Please design the bearing for a rocking wheel beam under a hospital robot. The beam is aluminium, 30 mm thick, with a 24 mm bore right through that has 0.5 mm lead-ins. It rocks 4.5° each way on a fixed stainless pin of 20 mm diameter. One bearing goes in from each side. The pin's head, 28 mm across, and a flat aluminium block close the joint endwise; they stand 34.6 mm apart, and the beam must not rub on either. The beam's thickness varies by 0.3 mm either way.

Wheel load and thrust together put up to about 500 N on one bearing. It sits 65 mm above floors that are mopped with disinfectant, and nobody will grease it. Two beams a robot and 200 robots make 800 pieces a year.

Slow rocking, wet floors and no grease point to a plastic plain bearing. Acetal takes up little water and runs dry on stainless steel. The load is light: 500 N over 20 x 15 mm is 1.7 MPa.

A flange of 28 x 2 mm keeps the beam off the pin's head and the block. Two flanges and the 30 mm beam make 34 mm, which leaves 0.6 mm of end play, so a beam 0.3 mm too thick still turns. The bush is 15 mm long overall. The 13 mm inside the beam leave 4 mm between the two bushes, so they never meet.

The seat is turned to 24.1 mm for a press fit in the 24 mm bore. Pressing closes the hole by about as much, so it is bored to 20.2 and ends near 20.1, a running clearance of 0.1 mm. Seat and bore are cut in one chucking to keep them concentric. Chamfers of 0.5 mm lead the bush into the beam and the pin into the bush.

CAD program (CadQuery, mm):

```python
"""Bogie bush."""

import cadquery as cq

BUSH_D, BUSH_BORE, BUSH_L, BUSH_FLANGE, BUSH_PRESS = 24, 20.2, 15, (28, 2), 0.1  # pressing closes the bore to 20.1
EDGE = 0.5

bush = (
    cq.Workplane("XY")
    .circle(BUSH_FLANGE[0] / 2)
    .extrude(BUSH_FLANGE[1])
    .faces(">Z")
    .workplane()
    .circle((BUSH_D + BUSH_PRESS) / 2)
    .extrude(BUSH_L - BUSH_FLANGE[1])
    .faces(">Z")
    .workplane()
    .hole(BUSH_BORE)
)

# the end rims, all but the flange's
bush = (
    bush.faces("<Z or >Z")
    .edges("%CIRCLE")
    .filter(lambda e: 2 * e.radius() < BUSH_FLANGE[0] - EDGE)
    .chamfer(EDGE)
)

result = bush
```
